An air cylinder presses a small wheeled bogie onto passing board, and a short profile rail guides it. The rail needs a backing on the bridge above.

Datum is the rail's lower end, on its centre line. The rail is 20 mm wide and 150 mm long, with M5 screws 68 and 128 mm up; 7 mm of each screw comes out behind it. The only thing to fix to is the flat side of a horizontal tube behind, 51 mm high with 10 mm corner radii. The tube reaches from 3 mm below the datum to 48 mm above. Above that the backing stands free.

The wheels sit off the cylinder's line, so the guide sees 15.5 N m, tipping the rail toward or away from the backing. There are 36 a year.

Only the lowest part can be fixed, so this is a short cantilever. In 10 mm plate, 56 mm wide, 15.5 N m gives 17 MPa, and the top moves less than 0.1 mm over the free 102 mm. Stiffness matters more than strength here, since a rail that leans makes the bogie bind.

The plate starts 6 mm above the rail's end, 9 mm above the tube's lower side, which leaves a corner for the weld along its lower edge. It ends level with the rail's top at 150 mm.

The two M5 holes are tapped through, and 10 mm is more than the screws use. S235, laser-cut, welded to the tube's side.

CAD program (CadQuery, mm):

```python
"""Rail plate. x and y from the foot of its rail."""

import cadquery as cq

PLATE = 10
BOGIE_RAIL_L = 150
BOGIE_RAIL_HOLES = (68, 128)

result = (
    cq.Workplane("XY")
    .box(56, BOGIE_RAIL_L - 6, PLATE, centered=(True, False, False))
    .translate((0, 6, 0))
    .edges("|Z")
    .fillet(2)
    .cut(
        cq.Workplane("XY")
        .pushPoints([(0, z) for z in BOGIE_RAIL_HOLES])
        .circle(5 / 2)
        .extrude(PLATE)
    )
)
```
